The link between the knob of a dashboard switch and the slider inside it. Distances run rearward from the knob's end face.

- Knob: M4 thread, 8 mm deep, to be screwed down tight on this part.
- Bushing: 5.5 mm bore, 15.4 mm long. This part slides 29.2 mm in it, stops included.
- Slider: its front wall is 1 mm steel sheet, front face at 44.6 mm; the opening can be cut to suit. A spring stands behind it, so nothing may reach beyond 48 mm.
- This part is put through the bushing from the front and joined to the slider afterwards. Tools reach the joint only from behind, along the axis, through a gap 6.6 mm wide.
- Screwing the knob on or off must not turn it in the slider.
- Loads: 100 N pull; 50 N sideways on the knob, up to 45 mm ahead of the bushing.
- Damp air, light grease. 50,000 a year.

Bending sets the diameter. At 5.4 mm the sideways knock gives 50 x 45 / 15.5 = 145 MPa, and 0.1 mm of play remains in the bore. I cold form the rod from C10C wire, roll the thread and zinc plate it.

The body is 44.6 mm long between two shoulders. In front, an M4 stud 7.5 mm long lets the knob seat on the shoulder before the thread bottoms. A relief, 3 mm across and 1.2 mm wide, ends the rolled thread; should the knob work loose, the knock gives about 300 MPa there.

At the rear a hexagon, 3.8 mm across flats, passes the slider's wall and takes the knob's torque. Its end has a 2.4 mm hollow, so a punch from behind can roll it into a rim 5.2 mm across and 0.5 mm high. That clamps the wall against the shoulder. Under 100 N the rim sees about 16 MPa in shear, and it ends at 46.1 mm.

The model, in CadQuery:

```python
"""Rod. z = 0 is the shoulder on the slider, 44.6 mm behind the knob's end face, and z runs forward to the knob.
peened = False leaves off the hexagon and its rim, for the blank."""

from math import sqrt
import cadquery as cq

STEP, PULLS = 9.4, 3  # pitch of the contacts and of the detents
T = 1
EDGE_R = 0.5
FRONT_WALL_X = 1.8
NOSE_X = -12
BORE = 5.5
RIM_H = 0.6
OVERTRAVEL = 0.5  # from the end detents to the stops
KNOB_X, STROKE = NOSE_X - OVERTRAVEL, PULLS * STEP
CARRIER_X = FRONT_WALL_X + T + RIM_H + OVERTRAVEL + STROKE  # its front face
ROD_D, ROD_L = BORE - 0.1, CARRIER_X - KNOB_X
M4 = 4
STUD_L, STUD_RELIEF_D, STUD_RELIEF_W, STUD_CHAMFER = 7.5, 3, 1.2, 0.5
TENON_AF, PEEN_D, PEEN_H, HOLLOW_D = 3.8, 5.2, 0.5, 2.4  # a headed hexagon with a hollow end that is rolled over

peened = True

relief, tip = ROD_L + STUD_RELIEF_W, ROD_L + STUD_L
rod = (
    cq.Workplane("XZ")
    .polyline([(0, 0), (ROD_D / 2, 0), (ROD_D / 2, ROD_L), (STUD_RELIEF_D / 2, ROD_L), (STUD_RELIEF_D / 2, relief),
               (M4 / 2, relief), (M4 / 2, tip - STUD_CHAMFER), (M4 / 2 - STUD_CHAMFER, tip), (0, tip)])
    .close()
    .revolve(360, (0, 0), (0, 1))
)
if peened:
    tenon = cq.Workplane("XY").polygon(6, 2 * TENON_AF / sqrt(3)).extrude(-T).edges("|Z").fillet(EDGE_R)
    peen = (
        cq.Workplane("XY", origin=(0, 0, -T))
        .circle(PEEN_D / 2)
        .circle(HOLLOW_D / 2)
        .extrude(-PEEN_H)
    )
    rod = rod.union(tenon).union(peen)

result = rod
```
